One million small keepers a year hold the pivots of a floating brush frame in a floor cleaner. Each 4 mm pin lies in an open-topped saddle, with its top 0.2 mm below the saddle's flat upper face. That face is 4.2 mm wide and runs from 10.5 mm ahead of the pin's axis to 4.5 mm behind it; the part ahead of the slot is solid. The frame's moving arm passes 2.5 mm from the saddle's mid-plane. The pin swings by a few degrees, and a sill under the frame can push it upward with about 8 N. Dust and some damp are present.

Only a bridge over the slot is needed, so the cap is a flat ABS moulding, 2 mm thick and 4.4 mm wide. That width leaves 0.3 mm to the moving arm.

One screw holds it, 7.5 mm ahead of the pin, where the saddle is solid. A single screw would let the cap turn off the slot. A lip 2 mm deep therefore hangs over the saddle's rear end, with 0.2 mm of play, and carries a rib that lies in a notch of that end. The lip alone would not stop the turning: its flat face lies 12.2 mm from the screw's axis, and the saddle's rear corners, at 12.18 mm, would slip past it. The rib is 1.4 mm wide and 2 mm deep, and runs 1.2 mm forward from the middle of the lip, so that 1 mm of its length lies in the saddle. The saddle's designer is asked for the notch, 1.6 mm wide, 1.2 mm long and 2.2 mm deep; without it the cap would not lie flat. With 0.1 mm of play on each side of the rib, and 0.15 mm round the 2.2 mm screw, the cap's rear end strays by 0.14 mm at most, and stays off the moving arm.

With 8 N at the pin, the moment at the edge of the screw's head is 8 x 5.4 = 43 N mm, or about 15 MPa in the full section. The screw hole leaves only 1.9 mm of width; there the front edge, bearing with 8.5 N at 3 mm, gives about 20 MPa, which ABS carries. The cap lies on the saddle and not on the pin, so the 0.2 mm above the pin remains and the frame swings freely.

CAD program (build123d, mm):

```python
"""Pivot cap. Origin on the screw's axis, at the saddle's upper face; x runs to the rear, and the pin's axis is at x = 7.5."""

from build123d import *

DRAFT = 1
CLEAR_S = 2.5
ADD = Mode.ADD
CUT = Mode.SUBTRACT


def poly(points, r=0):
    """A polygon; a third number rounds that corner, r all the others."""
    face = Face(Wire.make_polygon([p[:2] for p in points]))
    for p in points:
        if radius := p[2] if len(p) > 2 else r:
            face = face.fillet_2d(radius, [face.vertices().sort_by_distance((*p[:2], 0))[0]])
    return face


def rect(x0, x1, y0, y1, r=0):
    (x0, x1), (y0, y1) = sorted((x0, x1)), sorted((y0, y1))
    return poly([(x0, y0), (x1, y0), (x1, y1), (x0, y1)], r)


def disc(at, d):
    return Face(Wire.make_circle(d / 2, Plane((*at, 0))))


def discs(spots, d):
    return [disc(at, d) for at in spots]


def prisms(sketches, z0, z1, draft=DRAFT, on=Plane.XY):
    """Each sketch extruded from z0 to z1, narrowing by the draft (widening, if that is negative)."""
    way, out = (0, 0, 1 if z1 > z0 else -1), []
    for sketch in sketches if isinstance(sketches, list) else [sketches]:
        solid = extrude(sketch.moved(Pos(0, 0, z0)), abs(z1 - z0), way, mode=Mode.PRIVATE).solid()
        if draft:
            solid = solid.draft([f for f in solid.faces() if abs(f.normal_at().Z) < 0.5], Plane((0, 0, z0), z_dir=way), draft)
        out.append(solid.moved(on.location))
    return out


def pull(sketches, z0, z1, draft=DRAFT, mode=ADD, on=Plane.XY):
    add(prisms(sketches, z0, z1, draft, on), mode=mode)


def bore(spots, d, z0, z1, on=Plane.XY):
    pull(discs(spots, d), z0, z1, 0, CUT, on)


with BuildPart() as part:
    pull(poly([(-3, -2.2, 1.5), (13.8, -2.2), (13.8, 2.2), (-3, 2.2, 1.5)]), 0, 2, 0)
    pull(rect(12.2, 13.8, -2.2, 2.2), 0, -2, 0)                             # hangs over the saddle's rear end
    pull(rect(11, 13, -0.7, 0.7), 0, -2, 0)                                 # a rib in the saddle's notch, against turning
    bore([(0, 0)], CLEAR_S, 0, 2)

result = part.part
```
